- The rigid core of a robotic little finger's outer end, with its nail. Soft silicone is poured round it afterwards; the nail stays bare.
- Datum: its face toward the middle joint, on the finger's axis.
- A pack of eight spring strips, 0.6 mm thick, enters 3 mm above the axis, dipping 13.5 degrees toward the palm. It is 10.5 mm wide for 2.5 mm, then 6 mm wide for 2 mm more. The first strip is fixed; the others must slide.
- A sleeve, 12.8 x 12 mm inside, is tied on over the first 3 mm.
- A 0.35 mm tendon comes from a guide 8.5 mm before the face, 4.2 mm under the strips. It ends here, and must be retied from the back of the finger.
- Pull: 86 N if this finger alone is blocked.
- The fingertip ends within 31 mm of the face and is at most 17 mm wide.
- Needed: 10 a year.

This piece combines an angled slot, a curved tendon channel and a nail, and only ten are needed a year. I print it in sintered PA12, on its side.

An oval neck, 3.5 mm long, takes the sleeve. The strips' slot is 1.03 mm high and stepped like their ends, with room for epoxy that beds them; all but the first are waxed, so that they slide in it. The slot's first 2.5 mm is open through both sides of the neck: walls beside the strips would be at most 0.8 mm thick and run out to nothing at the face, where sintering needs about 0.7 mm. Tape round the neck holds the epoxy in while it sets. A 4 mm nose carries the tendon's mouth 4 mm out under the pack, which shortens the free span that a hard pull could buckle.

Beyond the neck the core narrows to 10 x 8.4 mm and bends 18 degrees toward the palm, which leaves room for soft flesh. The tendon's 1.5 mm channel ends at a cross hole for a 2 mm steel pin. With about 5 mm of pin bearing in nylon, 86 N gives 86 / (2 x 5) = 9 MPa.

A 3 mm well opens above the pin, behind the nail, for the knot. Its mouth is tapered, so a plug can keep silicone out. The nail stands 0.4 mm proud of the flesh.

The part in build123d (millimetres):

```python
"""Little tip.

The origin is the middle joint, drawn bent by 90 degrees. The datum, the neck's face, lies 18 mm from it,
along a finger axis that dips 45 degrees from X toward -Z.
"""

import functools
import math
from build123d import *

GAP = 0.25
GLUE_PLAY = 0.15
LEAVES = 8
LEAF_THICK = 0.075
LEAF_SLOT, PACK_RISE = 0.5, (LEAVES - 1) * LEAF_THICK  # a slot's height round the first leaf, and what the others add on its back
MIDDLE_BEND = 90
MIDDLE_ARCH = 27
FINGERS = {  # knuckle X, Z, spread, roll, shortening of the tip
    "index": (-61, 37.5, 11, -9, 0), "middle": (-60, 12.5, -1, 0, 0), "ring": (-58, -10.8, -6, 2, 0), "little": (-55, -34, -12, 3, 5)}
TONGUE_LONG = 4.5
TONGUE_PLAY = 0.2
MOUTH_FLARE = 0.5
LEAF_BED = 2.5  # so far a leaf is bedded at its full width, so that its tongue takes no bending even when it has slid out
TENDON_HOLE = 1.5
TENDON_R = 10
JOINT_HALF, NECK_LONG, NECK_HALF, NECK_HIGH = 18, 3.5, 6.4, 6  # the sleeve is tied on a neck at each side of the middle joint
LADDER_UP, LADDER_TONGUE = 3, 6  # the ladder is the pack of spring strips, its leaves
TIP_EYE = -3
NOSE_D, NOSE_LONG = 4, 4  # first segment and tip each carry the tendon's mouth out under the ladder on a nose
TIP_D = 10
FINGER_BAR = (8.4, -1.6, 3)
FINGER_END, FINGER_TIP, LITTLE_BAR = (2.4, 7, 18), 18.5, 18.7  # a finger's core: height, length and bend of its arc, the straight length after it, and the little finger's whole length
KNOT_AT = 12
KNOT_WELL = 3
ANCHOR_D, ANCHOR_LONG, ANCHOR_UP, ANCHOR_END = 2, 8, -1, -3.5  # the pin that the tendon is tied round, in a blind hole across the core
RACE_D, RACE_WIDE = 4, 2.4  # the room round that pin, which leads the line's end about it
PLUG_D, PLUG_SEAT = 3.4, (1.3, 3)  # the well's mouth is a taper, above the pin, for the plug that shuts it while the skin is poured
NAIL, LITTLE_NAIL = (45.6, -7.1, 48, 3.4, 5), (40, -5.8, 42, 4.5, 5.3)  # along the finger, above its axis, slope, half length, half width
NAIL_PROUD, NAIL_ROOT, SEAM_PROUD, SEAM_WIDE = 0.4, 0.75, 0.25, 0.6  # a nail's root is cut straight, at that share of its half length
SKIN = [(-29, 8.4, -29, 9.2, 9.4), (-24, 8.6, -24.5, 10, 9.7), (-19, 8.6, -20, 10, 9.8), (-13.5, 8.5, -16, 9.5, 9.7), (-8, 8.3, -12.5, 8.7, 9.5),
        (-3, 8.1, -10, 8, 9.5, 0.3, 0.1), (-0.5, 8.2, -8.6, 7.5, 9.6, 1.6, 1), (0, 8.4, 0, 7.2, 9.8, 2.8, 3), (0.5, 8.2, 8.6, 7.5, 9.6, 2, 1.9),
        (3, 8.1, 10, 7.8, 9.3, 0.9, 0.9), (8, 8.2, 12.5, 8.2, 9, 0.1, 0.3), (13.5, 8.1, 16, 8.5, 8.6), (19, 7.8, 20.5, 8.8, 8.3), (26, 6.7, 26, 8.4, 7.7),
        (33, 5.1, 31.5, 9.8, 7.5), (40, 2.7, 37.5, 10.8, 7.3), (45, -0.4, 42.5, 10.7, 6.9), (48, -3.2, 46, 9.9, 6), (50, -5.4, 48.7, 8.7, 3.9), (50.6, -6.7, 50.1, 7.7, 1.3)]
EAR, CREASE = (80, 20), (112, 22)  # where they lie round a section, in degrees from the back, and how far they spread
END_JOINT = 26
FULLNESS = 0.05  # by how much a skin's section is fuller than an ellipse
FACING = Plane.XZ.location  # the sketch plane along the finger: its Z points across the finger, to -Y


def boss(a, b, d, mode=Mode.ADD, at=Location()):
    """A round boss from a to b."""
    way = Vector(b) - Vector(a)
    add(at * Solid.make_cylinder(d / 2, way.length, Plane(a, z_dir=way)), mode=mode)


def bore(a, b, d, lead=0.0, at=Location()):
    """A hole from a to b, with a lead-in chamfer at a."""
    boss(a, b, d, Mode.SUBTRACT, at)
    if lead:
        add(at * Solid.make_cone(d / 2 + lead, d / 2 - lead, 2 * lead, Plane(a, z_dir=Vector(b) - Vector(a))), mode=Mode.SUBTRACT)


def tube(path, d):
    """A round bar along a path."""
    return Solid.sweep(Face(Wire.make_circle(d / 2, Plane(path @ 0, z_dir=path % 0))), path)


def leg(station, up=0.0, bend=MIDDLE_BEND):
    """The place at that station before (-) or after (+) a bend: X along the digit, Z toward its back. Stations between -1 and 1 go round the bend."""
    return Rot(0, bend / 2 * min(max(station, -1), 1), 0) * Pos(station, 0, up)


def across(at):
    """The sketch plane across a digit: its Y points to the back of the digit."""
    return Plane(at * Plane.YZ.location)


def rib(row, bend, grow, seam):
    """One side of a skin's section, from its back to its palm side."""
    back, up, front, down, half, ear, crease = (*row, 0, 0)[:7]
    top, bottom = leg(back, up + grow, bend).position, leg(front, -(down + grow) / (1 if front else math.cos(math.radians(bend / 2))), bend).position
    centre, high, wide, step = (top + bottom) / 2, (top - bottom) / 2, Vector(0, half + grow, 0), math.pi / 12
    swell = lambda a, at, spread: math.exp(-((math.degrees(a) - at) / spread) ** 2)
    points = [centre + (high * math.cos(a) + wide * math.sin(a)) * (1 + FULLNESS * math.sin(2 * a) ** 2) + Vector(0, ear * swell(a, *EAR) - crease * swell(a, *CREASE), 0)
              for a in (k * step for k in range(1, 12))]
    ridges = [Edge.make_line(spot + high.normalized() * way * SEAM_PROUD, spot + Vector(0, SEAM_WIDE / 2, 0)) for spot, way in ((top, 1), (bottom, -1))] if seam else []
    start, end = (ridge @ 1 for ridge in ridges) if seam else (top, bottom)
    return [*ridges[:1], Edge.make_spline([start, *points, end], [wide * step, wide * -step], parameters=list(range(13)), scale=False), *ridges[1:]]


def whole(side):
    """The section of which that is one side."""
    return Face(Wire([*side, *(edge.mirror(Plane.XZ) for edge in side)]))


def flesh(rows, bend=MIDDLE_BEND, grow=0.0, seam=True, ruled=False):
    """A smooth, mirror-symmetric body through rows of a skin; its two sides meet at the mould's seam, which stands as a fine ridge along a skin's back and its palm side."""
    ribs = [rib(row, bend, grow, seam and not grow) for row in rows]
    side = Shell.make_loft([Wire(edges) for edges in ribs], ruled).faces()
    return Solid(Shell([*side, *(face.mirror(Plane.XZ) for face in side), whole(ribs[0]), whole(ribs[-1])])).fix()


def station(spine, t):
    """The place t along a spine, which is a start and its (length, bend) steps."""
    at, steps = spine
    for length, bend in steps:
        part = min(t, length)
        r = length / math.radians(bend) if bend else 0
        at = at * (Pos(0, 0, -r) * Rot(0, bend * part / length, 0) * Pos(0, 0, r) if bend else Pos(part, 0, 0))
        if (t := t - part) < 1e-9:
            break
    return at


def along(spine, section, t0, t1):
    """A section swept along a spine from t0 to t1."""
    edges, done = [], 0
    for length, bend in spine[1]:
        a, b, done = max(t0, done), min(t1, done + length), done + length
        if b - a > 1e-6:
            points = [station(spine, t).position for t in (a, (a + b) / 2, b)]
            edges.append(Edge.make_three_point_arc(*points) if bend else Edge.make_line(points[0], points[2]))
    return Solid.sweep((across(station(spine, t0)) * section).face(), Wire(edges))


def oblong(wide, high, up=0.0):
    with BuildSketch() as outline:
        with Locations((0, up)):
            Rectangle(wide, high)
    return outline.sketch


def neck_row(side, more=0.0):
    return side * (JOINT_HALF + more), NECK_HIGH, side * (JOINT_HALF + more), NECK_HIGH, NECK_HALF


def neck(side, long=NECK_LONG, grow=0.0):
    """The oval neck before (-1) or after (1) the middle joint, from its face on."""
    return Solid.extrude(whole(rib(neck_row(side), MIDDLE_BEND, grow, False)), Plane(leg(side)).x_dir * side * long)


def arch(start, end, bend):
    """The spine of a leaf that bends evenly from one place to another, with a tongue at each end."""
    chord = end.position - start.position
    long = chord.length / 2 / math.sin(math.radians(bend / 2)) * math.radians(bend)
    lead = math.degrees(math.atan2(-chord.Z, chord.X)) - bend / 2
    return Pos(start.position) * Rot(0, lead, 0) * Pos(-TONGUE_LONG, 0, 0), [(TONGUE_LONG, 0), (long, bend), (TONGUE_LONG, 0)]


def spine_length(spine):
    return sum(length for length, _ in spine[1])


LADDER_SPINE = arch(leg(-JOINT_HALF, LADDER_UP), leg(JOINT_HALF, LADDER_UP), MIDDLE_BEND + MIDDLE_ARCH)
LADDER_SEAT = (LADDER_SPINE, 2 * NECK_HALF + 1, LADDER_TONGUE)  # its bed is wider than the neck, and so open at both sides: walls there would be too thin to sinter
SPINE = (leg(JOINT_HALF + NECK_LONG, FINGER_END[0]), [FINGER_END[1:], (FINGER_TIP, 0)])


def on_leaf(spine, share):
    """The place at that share of a leaf's free length."""
    return station(spine, TONGUE_LONG + share * spine[1][1][0])


def leaf_seat(leaf, end, mouth):
    """The slot for a pack's first (0) or last (1) tongues, the bed on whose floor the first leaf's shoulders bear, and in front of that a mouth so long, in which it bends."""
    spine, wide, tongue = leaf
    face, inward, high = across(on_leaf(spine, end) * Pos(0, 0, PACK_RISE / 2)), 1 if end else -1, LEAF_SLOT + PACK_RISE
    with BuildPart() as seat:
        with BuildSketch(face):
            Rectangle(wide + 2 * GAP, high + 2 * GAP)
        with BuildSketch(face.offset(-inward * mouth)):
            Rectangle(wide + 2 * GAP, high + 2 * GAP + mouth * MOUTH_FLARE)
        loft()
        extrude(face * oblong(wide + TONGUE_PLAY, high), amount=LEAF_BED * inward)
        extrude(face * oblong(tongue + TONGUE_PLAY, high), amount=(TONGUE_LONG + TONGUE_PLAY) * inward)
    return seat.part


def tendon_path(*places):
    """A tendon's channel through those places, with round turns."""
    with BuildLine() as path:
        FilletPolyline(*(at.position for at in places), radius=TENDON_R)
    return path.wire()


def tendon_way(path, mouths=(0,)):
    """Cuts the channel, with a flared mouth at each of those ends."""
    add(tube(path, TENDON_HOLE), mode=Mode.SUBTRACT)
    for end in mouths:
        add(Solid.make_cone(TENDON_HOLE / 2 + 0.5, TENDON_HOLE / 2 - 0.2, 1.4, Plane(path @ end, z_dir=(path % end) * (0.5 - end)).offset(-0.2)), mode=Mode.SUBTRACT)


def tendon_nose(side, eye):
    """It stands on the neck before (-1) or after (1) the middle joint, and shortens the tendon's free way under the ladder's end span, which a grasp would else buckle."""
    boss((0, 0, 0), (-side * NOSE_LONG, 0, 0), NOSE_D, at=leg(side * JOINT_HALF, LADDER_UP + eye))


def knot_place(short):
    return station(SPINE, FINGER_END[1] + KNOT_AT - short)


def tip_path(short):
    return tendon_path(*(leg(JOINT_HALF + x, LADDER_UP + TIP_EYE) for x in (-NOSE_LONG, LEAF_BED)), knot_place(short) * Pos(0, 0, ANCHOR_UP))


def skin_rows(short):
    """The skin's rows for a finger whose tip is so much shorter."""
    less = lambda s: s - short * min(max(s - END_JOINT, 0) / (NAIL[0] - END_JOINT), 1)
    return [(less(back), up, less(front), *rest) for back, up, front, *rest in SKIN]


def tip_form(spine, bar, long, nail_at, nail, crown):
    """A core's round end, and the nail, which stands proud of the skin."""
    with BuildPart() as plate:
        for up, more in ((0, -2), (9, 4)):
            with BuildSketch(Plane(nail_at * Rot(0, nail[2], 0)).offset(up)):
                Ellipse(nail[3] + more, nail[4] + more)
        loft()
        split(bisect_by=across(nail_at * Rot(0, nail[2], 0) * Pos(-NAIL_ROOT * nail[3], 0, 0)), keep=Keep.TOP)
        add(crown, mode=Mode.INTERSECT)
    with BuildSketch() as section:
        with Locations((0, bar[1])):
            Ellipse(TIP_D / 2, bar[0] / 2)
    with BuildPart() as form:
        add(along(spine, section.sketch, 0, long))
        fillet(form.faces().sort_by_distance(station(spine, long + TIP_D).position)[0].edges(), bar[2])
        add(plate.part)
    return form.part


def knot_plug(at):
    """A loose taper plug, which seats in the well's mouth above the anchor pin: it keeps the silicone out of well and channel, and forms the skin's hole."""
    with BuildPart() as plug:
        with BuildSketch(Plane(at * FACING)):
            Polygon((0, PLUG_SEAT[0]), (KNOT_WELL / 2, PLUG_SEAT[0]), (PLUG_D / 2, PLUG_SEAT[1]), (PLUG_D / 2, TIP_D), (0, TIP_D), align=None)
        revolve(axis=Axis(Plane(at).origin, Plane(at).z_dir))
    return plug.part


def knot_well(at):
    """The well under the plug, and the room round the anchor pin."""
    with BuildPart() as well:
        boss((0, 0, ANCHOR_UP), (0, 0, PLUG_SEAT[0]), KNOT_WELL, at=at)
        boss((0, -RACE_WIDE / 2, ANCHOR_UP), (0, RACE_WIDE / 2, ANCHOR_UP), RACE_D, at=at)
    return well.part


def anchor_place(at):
    """The anchor pin's inner end; Z runs along it."""
    return at * Pos(0, ANCHOR_END, ANCHOR_UP) * Rot(-90, 0, 0)


def knot_seat(at):
    """The well, and across it the hole in which the anchor pin is glued; pin and glue seal that hole."""
    add([knot_well(at), knot_plug(at)], mode=Mode.SUBTRACT)
    bore((0, 0, 0), (0, 0, TIP_D), ANCHOR_D + GLUE_PLAY, at=anchor_place(at))
    add(anchor_place(at) * Pos(0, 0, ANCHOR_LONG - 0.5) * Solid.make_cone(ANCHOR_D / 2, ANCHOR_D / 2 + 1.5, 1.5), mode=Mode.SUBTRACT)


@functools.cache
def finger_tip_form(short):
    nail = LITTLE_NAIL if short else NAIL
    with BuildPart() as form:
        add(neck(1))
        crown = flesh(skin_rows(short), grow=NAIL_PROUD).translate(Plane(leg(1)).x_dir * NAIL_PROUD / 2)
        add(tip_form(SPINE, FINGER_BAR, LITTLE_BAR if short else spine_length(SPINE), leg(*nail[:2]), nail, crown))
    return form.part


short = FINGERS["little"][4]

with BuildPart() as tip:
    add(finger_tip_form(short))
    tendon_nose(1, TIP_EYE)
    add(leaf_seat(LADDER_SEAT, 1, 1), mode=Mode.SUBTRACT)
    tendon_way(tip_path(short))
    knot_seat(knot_place(short))

result = tip.part
```
